Four legs hold a 1.6 kg camera aircraft off the floor, one under each arm. Heights are from the floor, radii from the aircraft's vertical axis.

1. The arm is a 12 mm square tube with its underside at 127 and its top at 139. The leg lies against its side.
2. Two horizontal M3 bolts pass through the arm at height 133, at radii 82 and 96.
3. From radius 100 outwards, a sleeve on top of the arm overhangs its side by 2 mm.
4. A downward lens on the axis, 36 above the floor, sees 75 degrees to every side. The leg should spoil its picture as little as possible.
5. Hard landing: 47 N on the foot, of which 15 N pushes square to the arm's side.
6. On one aircraft leg, a USB lead crosses at height 39. Its plug is 10 x 7 mm with 2 mm corner radii.

Yearly need: 400.

At the leg's inner edge the lens sees whatever is lower than about 16 mm, so the foot is always in view. That decides for clear polycarbonate, which also bends before it breaks. A flat blank routed from 8 mm sheet needs no tooling.

The leg is 26 mm wide, which takes both bolts, 14 mm apart, in 3.6 mm holes. It ends at 138.5, just under the overhanging sleeve.

Five 12 mm holes at 24 mm pitch save about 5 g and leave 29 g. The one at 39 lets the USB plug through.

The top hole, at 111, is the weakest place: 14 mm of width remains. There 15 N x 111 mm over 14 x 8²/6 = 149 mm³ gives 11 MPa, and somewhat more as the leg bends. Polycarbonate yields near 60 MPa.

CAD program (CadQuery, mm):

```python
"""Leg. Lies flat: x across, y the height."""

import cadquery as cq

M3_CLEAR = 3.2
ARM_Z = 133
ARM_W = 12
ARM_TOP = ARM_Z + ARM_W / 2
LEG_BOLTS = (82, 96)
LEG_T, LEG_W, LEG_TOP = 8, 26, ARM_TOP - 0.5
LEG_R = sum(LEG_BOLTS) / 2
LEG_HOLE, LEG_HOLE_FIRST, LEG_HOLE_PITCH, LEG_HOLES = 12, 15, 24, 5

leg = (
    cq.Workplane("XY")
    .box(LEG_W, LEG_TOP, LEG_T, centered=(True, False, False))
    .edges("|Z")
    .fillet(3)
)

holes = (
    cq.Workplane("XY")
    .pushPoints([(0, LEG_HOLE_FIRST + k * LEG_HOLE_PITCH) for k in range(LEG_HOLES)])
    .circle(LEG_HOLE / 2)
    .extrude(LEG_T)
)
bolt_holes = (
    cq.Workplane("XY")
    .pushPoints([(r - LEG_R, ARM_Z) for r in LEG_BOLTS])
    .circle(M3_CLEAR / 2 + 0.2)
    .extrude(LEG_T)
)

result = leg.cut(holes).cut(bolt_holes)
```
